An open wire basket on a fruit-gathering vehicle needs a top edge that ties its wires together. Positions are from the basket's centre.

- The edge's centreline runs along x ±105 and y ±155.
- Thirteen wires, 2.5 thick, hook over it and are welded to it. Eight cross it on both sides x ±105, at y ±18, ±54, ±90 and ±126. Five cross it on both sides y ±155, at x 0, ±36 and ±72. The hooks have an inside radius of 2.
- The arm that fills the basket can stall against the middle of a long side and press down with 18 N.
- Hands will touch it; juice and rain will wet it.
- One basket is planned.

I bend the rim from one length of 4 mm stainless 304 wire, about a metre, and butt-weld it shut. Stainless needs no coating that welding would burn off.

The 4 mm diameter fills the hooks. It is also ample for the arm: the hooks hold a long side every 36 mm, so 18 N between two of them gives 18 × 36 / 4 = 162 N mm, and the wire sees 26 MPa.

The corners have a 22 radius. The straight part then ends at y 133 and x 83, so every hook sits on straight wire. The butt joint is in the middle of a long side, 18 from the nearest hooks, where the weld can be dressed smooth for hands.

CAD program (build123d, mm):

```python
"""Basket rim."""

from build123d import *

RIM = (105, 155)
RIM_WIRE = 4
RIM_R = 22
HOOP_GAP = 0.2
size = RIM
radius = RIM_R
d = RIM_WIRE

x, y = size
with BuildPart() as ring:
    with BuildLine() as path:
        FilletPolyline((x, HOOP_GAP / 2), (x, y), (-x, y), (-x, -y), (x, -y), (x, -HOOP_GAP / 2), radius=radius)
    with BuildSketch(Plane((x, HOOP_GAP / 2, 0), z_dir=(0, 1, 0))):
        Circle(d / 2)
    sweep(path=path.wire())

result = ring.part
```
